Inside a closed, hollow arm a roller chain drives a wheel. A loose rocker presses on the chain, and this part moves the rocker as the chain wears. Heights are from the arm's inner floor.

- It is carried by a boss of the floor: 20 mm across, 12 high, with an M8 thread 10.5 deep.
- The rocker lies on the floor, is 12 mm thick and has a 52.3 mm bore. The bore's centre must travel across the arm, from 10.8 mm on one side of the boss to 8 mm on the other.
- The chain runs from 17 mm up and pulls with 2.3 kN, or 4.6 at peak.
- The lid's outer face is 51 mm up, with a 22.4 mm hole over the boss.
- Setting and locking must work from outside with the lid on.
- Eight a year.

A cam does this with one turning piece. I mill it from an aluminium block: a 52 mm disc, 12.5 mm off the boss's axis. Turned through 100 degrees, its centre goes from 10.8 mm on one side to 8.0 mm on the other.

A 64 mm flange lies over the rocker with 0.3 mm of play and ends 16 mm up, 1 mm under the chain. A 22 mm stem comes through the lid and stands 5 mm proud, with flats of 19 mm for a spanner.

Locking uses the boss's own thread. The socket underneath is 12.5 mm deep over a 12 mm boss, so the cam's foot rests on the floor and one M8 screw through the stem clamps it there. The screw's head sits in a counterbore 9 mm deep, reached from outside.

The model, in OpenSCAD:

```openscad
// Chain tensioner. A cam that turns on a boss of the arm. Its button comes through the lid for a spanner, and the screw clamps its foot to the arm's floor.

$fn = 128;

CLEAR_M8 = 9;  // ISO 273, medium
COUNTERBORE_M8 = 14;
ARM_T = 40;
LID_T = 15;
ARM_FLOOR = 4;
ARM_BOSS_H = 20;
TENSIONER_BOSS_R = 10;
TENSIONER_BOSS_H = 12;
BUTTON_D = 22;
BUTTON_FLATS = 19;
BUTTON_H = 5;
CAM_D = 52;
CAM_THROW = 12.5;
CAM_FLANGE_D = 64;
ROCKER_T = 12;

top = ARM_T + LID_T + BUTTON_H - ARM_FLOOR;
flange = ARM_BOSS_H - ARM_FLOOR;
flange_t = flange - ROCKER_T - 0.3;
eps = 0.01;

module body() {
    translate([CAM_THROW, 0, 0])
        cylinder(d = CAM_D, h = flange);
    translate([CAM_THROW, 0, flange - flange_t])
        cylinder(d = CAM_FLANGE_D, h = flange_t);
    cylinder(d = BUTTON_D, h = top);
}

// Spanner flats on the button
module flats() {
    for (i = [0, 1])
        mirror([0, i, 0])
            translate([-BUTTON_D, BUTTON_FLATS / 2, top - BUTTON_H])
                cube([2 * BUTTON_D, BUTTON_D, BUTTON_H + eps]);
}

// Pocket for the arm's boss
module boss_pocket() {
    translate([0, 0, -eps])
        cylinder(d = 2 * TENSIONER_BOSS_R + 0.2, h = TENSIONER_BOSS_H + 0.5 + eps);
}

module counterbored(clear, counterbore, sink) {
    translate([0, 0, -eps])
        cylinder(d = clear, h = top + 2 * eps);
    translate([0, 0, top - sink])
        cylinder(d = counterbore, h = sink + eps);
}

module cam() {
    difference() {
        body();
        flats();
        boss_pocket();
        counterbored(CLEAR_M8, COUNTERBORE_M8, 9);
    }
}

cam();
```
